Two posts hold a sensor hood above the frame of a wafer lift. Heights are from the frame's upper face.
- Frame: an angle 6 mm thick. An M3 screw comes up through it and reaches 6 mm into the post.
- Hood: a channel 51 mm deep with a 3 mm top, whose underside must lie at 26 mm. An M3 screw comes down through it and reaches 5 mm into the post.
- The post stands midway between the hood's front and rear edges.
- Worst load: if the lift is lowered with its cradle open, the cradle presses on the hood's rear edge, 25.5 mm behind the post's axis, with 100 N for each post.
- It stands in cleanroom air at 20 to 25 °C.
- Yearly need: 600.

The hood's height fixes the length at 26 mm; the off-centre load governs the diameter. It bends the post with 100 × 25.5 = 2,550 N mm. The weakest place is the chamfered end, 7.4 mm across and hollowed by the M3 thread, with a section modulus of 39 mm³. That gives about 65 MPa, and 6061-T6 yields at around 270, so 8 mm bar is enough.

A lathe turns the post from bar, faces it to length and taps both ends. The threads are 8 mm deep, so neither screw reaches the end of its thread before it clamps. The two core holes go 9.5 mm deep and leave 7 mm solid between them. Small 0.3 mm chamfers take off the burrs, so that the ends seat flat. The aluminium is left plain.

The model, in FreeCAD:

```python
"""Hood post."""

import FreeCAD as App
import Part
from FreeCAD import Vector

UP = Vector(0, 0, 1)
DOWN = Vector(0, 0, -1)
PITCH = {1.6: 0.35, 2: 0.4, 2.5: 0.45, 3: 0.5, 4: 0.7, 5: 0.8, 6: 1}
HOOD_POST_D, HOOD_POST_L = 8, 26


def turned(diameter, start, end):
    """A step of a turned piece, along z."""
    return Part.makeCylinder(diameter / 2, end - start, Vector(0, 0, start))


def drilled(shape, points, way, diameter, depth):
    for point in points:
        shape = shape.cut(Part.makeCylinder(diameter / 2, depth, Vector(*point), way * -1))
    return shape


def tapped(shape, points, way, thread, depth):
    """Blind threads, with the core hole three pitches deeper."""
    shape = drilled(shape, points, way, thread, depth)
    return drilled(shape, points, way, thread - PITCH[thread], depth + 3 * PITCH[thread])


post = turned(HOOD_POST_D, 0, HOOD_POST_L)
post = post.makeChamfer(0.3, [e for e in post.Edges if isinstance(e.Curve, Part.Circle)])
post = tapped(post, [(0, 0, 0)], DOWN, 3, 8)
post = tapped(post, [(0, 0, HOOD_POST_L)], UP, 3, 8)

result = post
Part.show(result)
```
